Various units on a spray drone are held to 20 mm round cross tubes. One small part, the same everywhere, draws the tube against a flat face on the unit.

- Tube: 20 mm outside; its axis lies 10 mm from the unit's flat face.
- The unit has two M4 threads, 17 mm either side of the tube's axis. At least 6 mm of thread is available.
- The grip must stay tight if the tube is slightly under size.
- Worst pull away from the tube: 100 N, when the drone bounces.
- Wet, with detergent and sun.
- 700 a year.

Seven per drone, all small and lightly loaded, suit sintered PA12: no tool, no corrosion, and it does not mark the tube.

The strap is a U-shaped block, 46 mm across and 16 mm along the tube. Its round seat is 20 mm, with parallel sides that let the tube drop in. The arms end 1 mm short of the unit's face. Without that gap they could meet the face before the tube was gripped.

Under the tube 4 mm of plastic remains. Taken as a straight beam between screws 34 mm apart, 100 N gives 100 × 34 / 4 = 850 N mm on a modulus of 43 mm³, or 20 MPa. PA12 breaks at about 45, so the screws should be tightened only until the tube is held. Drawn so lightly, they could shake loose in flight, so they go in with thread-locker.

The 4.5 mm screw holes run the full height. An M4 × 30 screw passes 24 mm to the unit's face and leaves 6 mm in its thread.

CAD program (FreeCAD, mm):

```python
"""Bar strap. Draws a 20 mm bar against the flat face above it."""

import FreeCAD as App
import Part
from FreeCAD import Vector

BAR_D = 20
STRAP_BOLT = 17
CLEAR = {3: 3.4, 4: 4.5, 5: 5.5, 6: 6.6, 8: 9}
X = Vector(1, 0, 0)
Z = Vector(0, 0, 1)
SIDES = (1, -1)

STRAP_Z = -14

r = BAR_D / 2
side = STRAP_BOLT + 6
top = BAR_D / 2 - 1

# Outline across the bar, with the round seat open at the top
outline = Part.makePolygon([
    Vector(-8, -r, 0),
    Vector(-8, -r, top),
    Vector(-8, -side, top),
    Vector(-8, -side, STRAP_Z),
    Vector(-8, side, STRAP_Z),
    Vector(-8, side, top),
    Vector(-8, r, top),
    Vector(-8, r, 0),
])
seat = Part.Arc(Vector(-8, r, 0), Vector(-8, 0, -r), Vector(-8, -r, 0)).toShape()
strap = Part.Face(Part.Wire(outline.Edges + [seat])).extrude(X * 16)

for s in SIDES:
    strap = strap.cut(Part.makeCylinder(CLEAR[4] / 2, 30, Vector(0, s * STRAP_BOLT, STRAP_Z), Z))

result = strap
Part.show(result)
```
